A drone's satellite receiver contains its compass, which must stand as far as possible above the power wiring and always face the nose. It needs a support on the battery tray.

Datum: the tray's top face, at the flight controller's centre; y toward the nose.
- Flight controller: 34 x 56 mm (x, y), 21 mm high with its pad. Its plugs enter at the nose end, from a tray slot at y = 37 to 55.
- Battery packs, 1.9 kg each, are lowered in on both sides; their straps come to x = ±22.8. They mustn't strike the controller.
- Tray holes of 3.4 mm at (0, -33) and (0, 63); 2.9 mm tapping screws reach 7.5 mm above the tray.
- Receiver: 42 mm across, 18 mm high, 35 g, axis at y = 40; a 6 mm cable gland underneath, 14 mm off centre.
- Cover: domed over y = 40, ceiling at 123 mm.
- 100 a year.

Distance is what protects the compass, so its seat goes to 92 mm. The receiver then ends at 110 mm, 13 mm under the dome.

Two side walls, 2.5 mm thick, straddle the controller and lean together above it like an A. They are 44 mm apart outside, which leaves 0.8 mm to the straps, and 39 mm inside, 2.5 mm clear of the controller on each side. A pack that is lowered askew meets a wall first.

Cross bars join the walls only at the two screws, so the plugs and the harness slot stay open. Each bar is 10 mm high with a 2.4 mm pilot hole, deeper than the screw reaches.

At the top, a round tray with a 3 mm rim centres the receiver. A 6.4 mm slot, open toward the nose, takes the gland and fixes its heading.

Windows, leaning walls and tray would need a costly mould. At a hundred a year I print the mast in PA12 powder, and it is not magnetic.

The part in build123d (millimetres):

```python
"""Mast. An A-frame that holds the compass high in the lid's dome, facing the nose. Its sides fend the packs off the flight controller."""

import math
from build123d import *

DOME_Y = 40
PILOT = 2.4
SATELLITE = (42, 18)
SATELLITE_KEY = (6, 14)
MAST_H, MAST_W, MAST_WALL, MAST_KNEE, MAST_SCREWS, MAST_BAR, MAST_RIM = 92, 44, 2.5, 24, ((0, -33), (0, 63)), (8, 10), 3
UP = (Align.CENTER, Align.CENTER, Align.MIN)
CUT, KEEP = Mode.SUBTRACT, Mode.INTERSECT


def sin(degrees):
    return math.sin(math.radians(degrees))


def tan(degrees):
    return math.tan(math.radians(degrees))


def outline(corners):
    """A face through corners (x, y) or (x, y, radius)."""
    points, stops = [Vector(c[0], c[1]) for c in corners], []
    for k, corner in enumerate(corners):
        here = points[k]
        back, ahead = (points[k - 1] - here).normalized(), (points[(k + 1) % len(points)] - here).normalized()
        if len(corner) > 2 and corner[2]:
            half = back.get_angle(ahead) / 2
            leg, bulge = corner[2] / tan(half), corner[2] / sin(half) - corner[2]
            stops.append((here + back * leg, here + (back + ahead).normalized() * bulge, here + ahead * leg))
        else:
            stops.append((here,))
    edges = []
    for stop, after in zip(stops, stops[1:] + stops[:1]):
        if len(stop) == 3:
            edges.append(Edge.make_three_point_arc(*stop))
        if (after[0] - stop[-1]).length > 1e-6:
            edges.append(Edge.make_line(stop[-1], after[0]))
    face = Face(Wire(edges))
    return face if face.normal_at().Z > 0 else -face


def mirrored(half):
    """Corners of an outline that is symmetric about x = 0, from its right half."""
    return [*half, *((-c[0], *c[1:]) for c in reversed(half))]


half, neck, floor = MAST_W / 2, 8, MAST_H - MAST_WALL
tail, nose = MAST_SCREWS[0][1] - MAST_BAR[0] / 2, MAST_SCREWS[1][1] + MAST_BAR[0] / 2
with BuildPart() as mast:
    with BuildSketch(Plane.YZ):
        add(outline([(tail, 0), (nose, 0), (nose, MAST_KNEE), (DOME_Y + neck, floor), (DOME_Y - 2 * neck, floor), (tail, MAST_KNEE)]))
        add(outline([(tail + 12, MAST_KNEE, 2), (nose - neck, MAST_KNEE, 3), (DOME_Y - 1, floor - 5, 3)]), mode=CUT)
        add(outline([(tail + 12, 5, 3), (nose - 12, 5, 3), (nose - 12, MAST_KNEE - 7, 3), (tail + 12, MAST_KNEE - 7, 3)]), mode=CUT)
    extrude(amount=half, both=True)
    with BuildSketch(Plane.XZ):
        add(outline(mirrored([(half, 0), (half, MAST_KNEE), (neck, floor)])))
        add(outline(mirrored([(half - MAST_WALL, 0), (half - MAST_WALL, MAST_KNEE), (neck - MAST_WALL, floor)])), mode=CUT)
    extrude(amount=MAST_H, both=True, mode=KEEP)
    with Locations(*MAST_SCREWS):
        Box(MAST_W, *MAST_BAR, align=UP)
        Cylinder(PILOT / 2, MAST_BAR[1], align=UP, mode=CUT)
    with Locations((0, DOME_Y, floor)):
        Cylinder(SATELLITE[0] / 2 + 2, MAST_WALL + MAST_RIM, align=UP)
    with Locations((0, DOME_Y, MAST_H)):
        Cylinder(SATELLITE[0] / 2 + 0.2, MAST_RIM, align=UP, mode=CUT)
    with BuildSketch(Plane.XY.offset(floor)):
        with Locations((0, DOME_Y + SATELLITE[0] / 2)):
            SlotCenterToCenter(SATELLITE[0] - 2 * SATELLITE_KEY[1], SATELLITE_KEY[0] + 0.4, rotation=90)
    extrude(amount=MAST_WALL + MAST_RIM, mode=CUT)

result = mast.part
```
